Floor of a small quadcopter: joins arms, legs and battery, and cools four speed controllers. 100 a year. Datum: craft's centre, millimetres.
- Arms at 45, 135, 225 and 315 degrees. On each: M3 threads for bolts from above at radius 71 and 101, 11 either side, and at 41 on the line; 3.8 pegs at 67.5 and 104.5; a 13 x 26 controller at 53.
- M3 threaded posts: (±42, ±76.5).
- M3 screws pass at (±32, 0), (0, ±32), (±64.5, ±13.5), (±75.5, ±13.5), (±69, ±7).
- Wall tabs 9.6 x 1.7: 80.15 out on four sides, ±28 along.
- Bushes, 6 across: (±73, 22).
- Straps 16 x 1 at x ±26 pass at y ±64 and ±72.5, carrying 860 g.
- Surrounding cover: lobes of radius 33.8 about (±55, ±55), waists at x ±86.8, y ±84.8.
- Free below: 2.6.
- Landing: 70 N up at x 150.

The plate has to be stiff, light and a good conductor of heat, so it is 1.5 mm aluminium 6061-T6. All its features are flat outlines, which suits laser cutting; it is then tumbled and anodised.

A sheet this thin holds only three turns of M3 thread. The 24 threaded places are therefore 4.2 mm holes for clinch nuts and standoffs; the nuts' 1.5 mm height fits the 2.6 mm below.

Pegs get 4 mm holes. Wall tabs get 11 x 2 mm slots with round ends. At each end a strap passes through two slots and loops over the 6.1 mm bridge between them, so the pack hangs on metal.

The outline follows the cover with 0.3 mm of play. Weight comes out where nothing bears: a 52 mm hole in the middle, windows on all four sides and one under each arm. The speed controllers keep solid metal under their whole 13 x 26 mm, and at least 4 mm stays round the screws at radius 32.

CAD program (CadQuery, mm):

```python
"""Lower plate. Carries arms, legs and pack, and is the heat sink of the four speed controllers."""

import math
import cadquery as cq

M3_CLEAR = 3.4
PRESS_NUT_HOLE = 4.2
PRINT_PLAY = 0.3
PLATE_T = 1.5
BODY_W, LOBE_R = 180, 35  # as long as it is wide
NOSE_SAG, SIDE_SAG = 4, 2  # waist between the corner lobes
SHELL_WALL = 1.2
POST_X = 42
POST_Y = 76.5
WALL_AT = 81
WALL_T = 1.7
TAB_PITCH = 56
TAB_SLOT = (11, 2)
COAX_X, COAX_Y, COAX_BUSH_D = 73, 22, 6  # where the leads enter the body, behind the leg brackets
BOARD_HOLE_R = 32
PACK = (129.7, 144, 22)
STRAP_W = 16
STRAP_T = 1
STRAP_X = 26
STRAP_BRIDGE = 7.5
ARM_ANGLES = (225, 315, 45, 135)
CLAMP_R = 86
CLAMP_BOLTS = (30, 22)
PEG_X = 18.5
PEG_HOLE = 4
CRADLE_SCREW_R = 41
BRACKET_SCREWS = [(x, y) for x in (64.5, 75.5) for y in (-13.5, 13.5)]
TIE_X = 69
TIE_Y = 7


def polar(radius, degrees):
    return radius * math.cos(math.radians(degrees)), radius * math.sin(math.radians(degrees))


def corners(width, length, y=0):
    return [(sx * width / 2, y + sy * length / 2) for sx, sy in ((-1, -1), (1, -1), (1, 1), (-1, 1))]


def on_arms(*spots):
    turns = [polar(1, a) for a in ARM_ANGLES]
    return [(x * c - y * s, x * s + y * c) for c, s in turns for x, y in spots]


POSTS = corners(2 * POST_X, 2 * POST_Y)
ARM_BOLTS, CLAMP_BOLT_SPOTS = (
    on_arms(*[(CLAMP_R + end * CLAMP_BOLTS[0] / 2, side * CLAMP_BOLTS[1] / 2) for side in (-1, 1)])
    for end in (-1, 1)
)
CRADLE_SCREWS = on_arms((CRADLE_SCREW_R, 0))
NUT_SPOTS = ARM_BOLTS + CLAMP_BOLT_SPOTS + CRADLE_SCREWS
LEG_SCREWS = [(side * x, y) for side in (-1, 1) for x, y in BRACKET_SCREWS]
TIE_BOLTS = corners(2 * TIE_X, 2 * TIE_Y)
BOARD_HOLES = [polar(BOARD_HOLE_R, a) for a in (0, 90, 180, 270)]
COAX_BUSHES = [(side * COAX_X, COAX_Y) for side in (-1, 1)]


def body_outline(inset):
    """Four round lobes over the arms, joined by shallow hollow arcs."""
    c, r = BODY_W / 2 - LOBE_R, LOBE_R - inset
    nose, side = (math.degrees(2 * math.atan(sag / c)) for sag in (NOSE_SAG, SIDE_SAG))
    (ax, ay), (mx, my), (bx, by) = (
        (c + x, c + y) for x, y in (polar(r, -side), polar(r, 45), polar(r, 90 + nose))
    )
    side_x = BODY_W / 2 - SIDE_SAG - inset
    nose_y = BODY_W / 2 - NOSE_SAG - inset
    return (
        cq.Workplane("XY")
        .moveTo(ax, -ay)
        .threePointArc((side_x, 0), (ax, ay))
        .threePointArc((mx, my), (bx, by))
        .threePointArc((0, nose_y), (-bx, by))
        .threePointArc((-mx, my), (-ax, ay))
        .threePointArc((-side_x, 0), (-ax, -ay))
        .threePointArc((-mx, -my), (-bx, -by))
        .threePointArc((0, -nose_y), (bx, -by))
        .threePointArc((mx, -my), (ax, -ay))
        .close()
    )


def rounded_windows(spots, width, length, radius):
    """Cutters with rounded corners, one at each of the spots."""
    window = cq.Workplane("XY").rect(width, length).extrude(PLATE_T).edges("|Z").fillet(radius).val()
    return spots.eachpoint(lambda loc: window.moved(loc))


def plate_blank():
    """Outline, holes of the legs' tie bolts, lightening holes under the arms, and slots for the walls' tabs."""
    wall_mid = WALL_AT - WALL_T / 2
    clamps = cq.Workplane("XY").polarArray(CLAMP_R, 45, 360, 4)
    return (
        body_outline(SHELL_WALL + PRINT_PLAY)
        .extrude(PLATE_T)
        .pushPoints(TIE_BOLTS)
        .circle(M3_CLEAR / 2)
        .cutThruAll()
        .cut(rounded_windows(clamps, 24, 13, 5))  # lightening holes under the clamps
        .pushPoints(corners(2 * wall_mid, TAB_PITCH))
        .slot2D(*TAB_SLOT, 90)
        .cutThruAll()
        .pushPoints(corners(TAB_PITCH, 2 * wall_mid))
        .slot2D(*TAB_SLOT)
        .cutThruAll()
    )


plate = (
    plate_blank()
    .pushPoints(NUT_SPOTS + POSTS)
    .circle(PRESS_NUT_HOLE / 2)
    .cutThruAll()
    .pushPoints(on_arms((CLAMP_R - PEG_X, 0), (CLAMP_R + PEG_X, 0)))
    .circle(PEG_HOLE / 2)
    .cutThruAll()
    .pushPoints(BOARD_HOLES + LEG_SCREWS)
    .circle(M3_CLEAR / 2)
    .cutThruAll()
    .pushPoints(COAX_BUSHES)
    .circle(COAX_BUSH_D / 2 + PRINT_PLAY)
    .cutThruAll()
)

# slots of the battery straps
strap_slots = [
    (x, y + side * (STRAP_BRIDGE + STRAP_T) / 2)
    for x, y in corners(2 * STRAP_X, PACK[1] - STRAP_BRIDGE)
    for side in (-1, 1)
]
plate = plate.pushPoints(strap_slots).slot2D(STRAP_W + 2.5, STRAP_T + 1.4).cutThruAll()

# lightening holes
plate = (
    plate.pushPoints([(0, 0)])
    .circle(26)
    .cutThruAll()
    .cut(rounded_windows(cq.Workplane("XY").rarray(1, 114, 1, 2), 27, 38, 6))
    .cut(rounded_windows(cq.Workplane("XY").rarray(94, 1, 2, 1), 18, 44, 6))
)

result = plate
```
